Two air-operated diaphragm valves on each gas stick need a body that joins the base's ports to the valve seat and carries the actuator. That makes 2,000 bodies a year, without casting tools.

From the centre of the seating face:

- Four M4 × 12 screws on a 21.8 mm square, heads 7 mm across, must reach 5 mm into the base. The station is 28.6 mm square.
- 4.6 mm ports: inlet at the centre, outlet 7.75 mm to the right. Seals 7.2 mm across and 1.6 mm high are squeezed 0.4 mm against a facing recess of 7.4 × 0.6 mm.
- A foil diaphragm, 18.8 mm across and 0.15 mm thick, rests its rim 15 mm up and is free inside 16.5 mm.
- On the rim sits a clamp ring, 18.8 mm across and 4 mm high. The actuator's M20 × 1 male thread, 6.5 mm long, presses on it.
- A plastic seat, 7.06 mm outside and 2.25 mm high, must stand 0.17 mm above the rim's face.
- Actuator: 220 N when shut. Gas: nitrogen or argon up to 10.3 bar gauge.

The body is a cup on a square foot. The foil lies in the cup, the clamp ring on the foil, and the actuator screws in on top.

The cup is 23.5 mm across because of the foot screws. Their heads come within 11.9 mm of the axis, which leaves 0.16 mm of clearance. Inside, the M20 thread leaves a wall of 1.75 mm.

The thread starts 18.2 mm up, while the clamp ring's top is at 19.15 mm. The actuator therefore tightens on the ring and not on the end of the thread. Below it, an 18.92 mm bore centres ring and foil.

The seat's pocket is 2.08 mm below the rim, so a 2.25 mm seat stands 0.17 mm proud. A 0.5 mm wall is swaged onto it. A 3.5 mm hole beside this wall takes the gas down to the outlet port.

I turn rim, pocket and thread from 316L bar in one chucking so that they share an axis. The foot is milled 7 mm thick, giving the screws their 5 mm of reach. Electropolishing finishes the gas surfaces.

CAD program (build123d, mm):

```python
"""Valve body."""

from collections import namedtuple
from math import radians, tan
from build123d import *

Thread = namedtuple("Thread", "male d pitch start end")  # on the piece's own z axis
Drilled = namedtuple("Drilled", "at way d depth kind", defaults=["drill"])  # drill, flat, land (milled) or tap
UP = (0, 0, 1)
DOWN = (0, 0, -1)
ON_FLOOR = (Align.CENTER, Align.CENTER, Align.MIN)
COARSE = {2: 0.4, 3: 0.5, 4: 0.7}
DRILL_POINT, TAP_RUNOUT = 140, 3  # degrees; pitches drilled beyond a thread
EDGE = 0.3
WIDTH = 28.6
FLANGE_H = 7
BOLT_SQUARE = 21.8
BOLT_HOLE = 4.4
PORT_STEP = 7.75
PORT_D = 4.6
LAND_D = 7.4
LAND_DEPTH = 0.6
SIDES = (-BOLT_SQUARE / 2, BOLT_SQUARE / 2)  # each bolt hole holds an M4 socket screw
CORNERS = [(x, y) for x in SIDES for y in SIDES]
DOME = 0.6
STROKE = 0.5
CHAMBER_D = 16.5
CHAMBER_DEPTH = 1.6
SEAT_D, SEAT_H, SWAGE_WALL, SEAT_SQUEEZE = 7, 2.25, 0.5, 0.02
CROWN_R = 50  # radius of the actuator's domed end, which presses the diaphragm onto the seat
CROWN_RISE = round(PORT_D**2 / (8 * CROWN_R), 2)  # over the seat's bore
SEAT_SINK, SWAGE_SINK = SEAT_H - DOME + STROKE - CROWN_RISE - SEAT_SQUEEZE, 0.5  # under the lip
RISER_X, RISER_D, RISER_FOOT, SIDE_PORT_DEPTH = 6.2, 3.5, 2.5, 5.5
POCKET_R = 3.8
BODY_D = 23.5
BODY_H = 25.5
SEAM_Z = 16.5
SEAM_W = 0.5
AIR_LIP = 15
BODY_THREAD = Thread(False, 20, 1, 18.2, BODY_H)


def port(at, way, depth, d=PORT_D, land=LAND_D):
    """A gas passage with the counterbore of its C-seal."""
    return [Drilled(at, way, d, depth), Drilled(at, way, land, LAND_DEPTH, "land")]


def risers(xs, top, d=RISER_D):
    """Side ports of a body, each led up to its chamber."""
    return [h for x in xs for h in (*port((PORT_STEP * x / abs(x), 0, 0), UP, SIDE_PORT_DEPTH), Drilled((x, 0, top), DOWN, d, top - RISER_FOOT))]


FLANGE_HOLES = [Drilled((x, y, 0), UP, BOLT_HOLE, FLANGE_H + EDGE) for x, y in CORNERS] + [Drilled((0, 0, 0), UP, LAND_D, LAND_DEPTH, "land")]
VALVE_BODY_HOLES = FLANGE_HOLES + risers([RISER_X], AIR_LIP - CHAMBER_DEPTH)


def steps(*rows, start=0, mode=Mode.ADD):
    """Diameters along z, each given with the height at which it ends."""
    for d, end in rows:
        with Locations((0, 0, start)):
            Cylinder(d / 2, end - start, align=ON_FLOOR, mode=mode)
        start = end


def bores(*rows, start=0):
    steps(*rows, start=start, mode=Mode.SUBTRACT)


def circles(piece, *places):
    """The round edges at these diameters and heights."""
    return [e for e in piece.edges().filter_by(GeomType.CIRCLE) for d, z in places
            if abs(e.radius - d / 2) < 1e-4 and (e.arc_center - Vector(0, 0, z)).length < 1e-4]


def drill(holes):
    for at, way, d, depth, kind in holes:
        outline = [(0, 0), (d / 2, 0), (d / 2, depth)]
        if kind == "tap":
            d, depth = d - COARSE[d], depth + TAP_RUNOUT * COARSE[d]
            outline += [(d / 2, outline[-1][1]), (d / 2, depth)]
        point = d / 2 / tan(radians(DRILL_POINT / 2)) if kind in ("drill", "tap") else 0
        across = Plane(at, z_dir=way).x_dir
        with BuildSketch(Plane(at, across, across.cross(Vector(way)))) as half:
            Polygon(*outline, (0, depth + point), align=None)
        revolve(half.sketch, Axis(at, way), mode=Mode.SUBTRACT)


def minor(thread):
    return round(thread.d - 1.08 * thread.pitch, 2)


def flange(height=FLANGE_H):
    """The square foot of a component; a higher one has pockets for the screw heads."""
    Box(WIDTH, WIDTH, height, align=ON_FLOOR)
    if height > FLANGE_H:
        with BuildSketch(Plane.XY.offset(FLANGE_H)) as pockets:
            with GridLocations(*[BOLT_SQUARE + WIDTH - 2 * POCKET_R] * 2, 2, 2):
                RectangleRounded(WIDTH, WIDTH, POCKET_R)
        extrude(pockets.sketch, height, mode=Mode.SUBTRACT)


def chamber(lip, d=CHAMBER_D, depth=CHAMBER_DEPTH, seat_d=SEAT_D, seat_sink=SEAT_SINK, swage_sink=SWAGE_SINK):
    """The room under a diaphragm, with the thin wall that is swaged onto the seat."""
    bores((d, lip), start=lip - depth)
    steps((seat_d + 2 * SWAGE_WALL, lip - swage_sink), start=lip - depth)
    bores((PORT_D, lip - seat_sink), (seat_d, lip))


holes = VALVE_BODY_HOLES

with BuildPart() as p:
    flange()
    steps((BODY_D, SEAM_Z), (BODY_D - SEAM_W, SEAM_Z + SEAM_W), (BODY_D, BODY_H))
    chamfer(circles(p, (BODY_D, BODY_H)), EDGE)
    bores((minor(BODY_THREAD), BODY_THREAD.start), (BODY_THREAD.d, BODY_H), start=AIR_LIP)
    chamber(AIR_LIP)
    drill(holes)

result = p.part
```
